Below a pool robot's pump a light drum turns on a 4 mm pin, and something has to hold that pin without blocking the intake. That is this part. Datum: the pool floor on the pump's axis, in mm.

The pin points down from z 57.5 to z 53, and a shoulder at z 56.7 rests on your part. The drum's guard sweeps a radius of 61 up to z 71; its underside is at z 57.5 within radius 36 and at z 62 beyond. The pump's flat underside is at z 88.5; it offers four 2.9 screws at radius 76.5, on lines 53 degrees to either side of the x axis, front and rear. On two opposite lines, at 53 and 233 degrees, it has 3.2 mm locating holes at radius 68.5, 5 deep and open above. A lever works along +x, up to 21 to each side.

Underneath lies a filter tray of about 224 x 212 with its bars' tops at z 50.8; bars cross at x ±38, y ±51. A clogged filter is pushed up with 4 kPa, 190 N in all, and should find support here. 100,000 a year.

The pin is held from the pump's underside, so that both bearings of the drum refer to one body. Four legs at radius 63.5 clear the guard by more than 1 mm, and at 53 degrees from the x axis they leave the lever its room.

From the legs, arms 2.5 mm wide run in under the intake to a 9 mm hub; being narrow and 3.7 mm deep, they block little water. The hub's bore leaves the pin about 0.1 mm of play all round.

The legs reach down to z 51, 0.2 mm above the filter tray, where its bars cross. If they took all the 190 N, each would carry 48 N in a section of about 9.7 x 2.2 mm at its lower end, or 2.2 MPa, straight up into the pump's underside.

Each foot takes a screw, and two opposite feet have pegs that centre the bore. ABS is stiff enough and cheap. The legs lean 4 degrees where the mould's halves shut, so it needs no slides.

The model, in FreeCAD:

```python
"""Cage. Carries the diverter's lower pivot under the intake."""

import math
import FreeCAD as App
import Part
from FreeCAD import Vector

WALL, MID, THIN = 3, 2.5, 2
DRAFT = 1
SLOPE, PIN_SLOPE = math.tan(math.radians(DRAFT)), math.tan(math.radians(0.6))
SHUT_OFF = math.tan(math.radians(4))  # the lean of faces along which a mould's halves shut on each other
CLEAR = {2.2: 2.6, 2.9: 3.3, 3.5: 3.9}
BASKET_Z = 37
GRID_T = 2.5
MESH_T = 0.3
PAD_T = 6
FOAM_BAR_H = 5
DUCT_Z = 91
THROAT_R = 31
CAGE_ANGLE, CAGE_LEG_R, CAGE_PEG_R, CAGE_SCREW_R, CAGE_LEG_W, CAGE_PEG_D = 53, 63.5, 68.5, 76.5, 11, 3
CAGE_ANGLES = (CAGE_ANGLE, 180 - CAGE_ANGLE, 180 + CAGE_ANGLE, -CAGE_ANGLE)
CAGE_Z, CAGE_HUB_Z, CAGE_ARM_Z, CAGE_LEG_Z, PIVOT_D = 53, 56.7, 60.5, BASKET_Z + GRID_T + MESH_T + PAD_T + FOAM_BAR_H + 0.2, 4
CAGE_LEAN = SHUT_OFF * (DUCT_Z - MID - CAGE_ARM_Z)


def rectangle(width, length, z, radius=0, x=0):
    """The wire of a rectangle at height z, centred on x, perhaps with round corners."""
    signs = ((-1, -1), (1, -1), (1, 1), (-1, 1))
    if not radius:
        points = [Vector(x + u * width / 2, v * length / 2, z) for u, v in signs]
        return Part.makePolygon(points + points[:1])
    arcs = []
    for k, (u, v) in enumerate(signs):
        centre = Vector(x + u * (width / 2 - radius), v * (length / 2 - radius), z)
        arcs.append([centre + Vector(*polar(radius, 180 + 90 * k + turn), 0) for turn in (0, 45, 90)])
    edges = []
    for k, arc in enumerate(arcs):
        edges.append(Part.Arc(*arc).toShape())
        edges.append(Part.LineSegment(arc[2], arcs[(k + 1) % 4][0]).toShape())
    return Part.Wire(edges)


def prism(width, length, root, tip, radius=0, x=0):
    """A drafted block over a rectangle, from height root to height tip; it narrows toward the tip."""
    inset = SLOPE * abs(tip - root)
    narrow = rectangle(width - 2 * inset, length - 2 * inset, tip, radius - inset if radius else 0, x)
    return Part.makeLoft([rectangle(width, length, root, radius, x), narrow], True, True)


def along_y(corners, half):
    """A block over an outline of x and z, reaching half to each side of y = 0."""
    points = [Vector(x, half, z) for x, z in corners]
    return Part.Face(Part.makePolygon(points + points[:1])).extrude(Vector(0, -2 * half, 0))


def rod(start, end, d, slope=0.0):
    """A cylinder, or with a slope a cone that is d across at its end and thicker at its start."""
    start = Vector(*start)
    way = Vector(*end) - start
    if slope:
        return Part.makeCone(d / 2 + slope * way.Length, d / 2, way.Length, start, way)
    return Part.makeCylinder(d / 2, way.Length, start, way)


def polar(radius, angle):
    return radius * math.cos(math.radians(angle)), radius * math.sin(math.radians(angle))


def cage_spots(radius):
    return [polar(radius, angle) for angle in CAGE_ANGLES]


under, inner, outer, bore = DUCT_Z - MID, CAGE_LEG_R - MID / 2, CAGE_LEG_R + MID / 2, PIVOT_D / 2 + 0.13
leg = [(inner + 0.15, CAGE_LEG_Z), (outer - 0.15, CAGE_LEG_Z), (outer + CAGE_LEAN, under - MID), (CAGE_SCREW_R + 6, under - MID), (CAGE_SCREW_R + 6, under), (inner + CAGE_LEAN, under), (inner, CAGE_ARM_Z)]
arm = [(0, CAGE_Z), (CAGE_LEG_R, CAGE_Z), (CAGE_LEG_R, CAGE_ARM_Z), (THROAT_R + 9, CAGE_ARM_Z), (THROAT_R + 6, CAGE_HUB_Z), (0, CAGE_HUB_Z)]

leg_solid = along_y(leg, CAGE_LEG_W).common(prism(40, CAGE_LEG_W, under, CAGE_LEG_Z, 4, CAGE_SCREW_R - 15))
arm_solid = along_y(arm, WALL).common(prism(200, MID, CAGE_ARM_Z, CAGE_Z))
parts = [s.rotated(Vector(0, 0, 0), Vector(0, 0, 1), angle) for angle in CAGE_ANGLES for s in (leg_solid, arm_solid)]
hub = rod((0, 0, CAGE_HUB_Z), (0, 0, CAGE_Z), PIVOT_D + 5, SLOPE)
cage = hub.fuse(parts).removeSplitter()

cage = cage.cut(Part.makeCone(bore - 0.04, bore, CAGE_HUB_Z - 0.3 - CAGE_Z, Vector(0, 0, CAGE_Z)))
cage = cage.cut(Part.makeCone(bore, bore + 0.3, 0.3, Vector(0, 0, CAGE_HUB_Z - 0.3)))

pegs = []
for x, y in cage_spots(CAGE_PEG_R)[::2]:
    pegs.append(rod((x, y, under), (x, y, DUCT_Z + THIN), CAGE_PEG_D, PIN_SLOPE))
    pegs.append(rod((x, y, DUCT_Z + THIN), (x, y, DUCT_Z + THIN + 0.8), CAGE_PEG_D - 0.8, 0.5))
cage = cage.fuse(pegs).removeSplitter()

holes = [rod((x, y, under - MID), (x, y, under), CLEAR[2.9]) for x, y in cage_spots(CAGE_SCREW_R)]
cage = cage.cut(holes).removeSplitter()

result = cage
Part.show(result)
```
